- Seals the suction port between a robot vacuum's bay wall and the removable dirt bin that slides up to it.
- Datum: the port's centre, 31 mm above the floor.
- On the wall, a duct flange of 58.6 x 28.6 mm with 11.3 mm corners surrounds the port and stands 1.4 mm proud. The seal goes round it.
- The bin's face is flat, with an opening of 44 x 14 mm. Its lower edge is 18.2 mm below the centre.
- Gap between wall and bin: 2.0 mm with the bin home, 2.25 mm when it leans back on its latch.
- The bin moves square to the wall, and is pushed home by hand several times a week.
- Air at up to 5.3 kPa below ambient; fine dust.
- Annual quantity 200,000.

The gap varies by 0.25 mm, and the owner's hand supplies the closing force, so the seal must be soft and still touch in the worst position. Closed-cell foam, 3 mm thick, is squeezed by a third at 2.0 mm and by a quarter at 2.25 mm.

It is a flat frame. The opening is 59 x 29 mm, which clears the duct's flange by 0.2 mm on each side. The outside is 66 x 36 mm, which leaves a band of 3.5 mm. A wider band would run over the bin's lower edge, only 0.2 mm further down.

The bin closes square to the wall, so the foam is pressed and not rubbed. The frame is die cut from sheet and glued to the wall, where it stays when the bin is taken out.

The model, in CadQuery:

```python
"""Port seal."""

import cadquery as cq

PORT_W = 48
PORT_H = 18
PORT_HOLE = 4


def port_plan(grow):
    return cq.Sketch().rect(PORT_W + 2 * grow, PORT_H + 2 * grow).vertices().fillet(6 + grow).reset()


outer = port_plan(PORT_HOLE + 5)
inner = port_plan(PORT_HOLE + 1.5)
thickness = 3

result = (
    cq.Workplane("XY")
    .placeSketch(outer)
    .extrude(thickness)
    .cut(cq.Workplane("XY").placeSketch(inner).extrude(thickness))
)
```
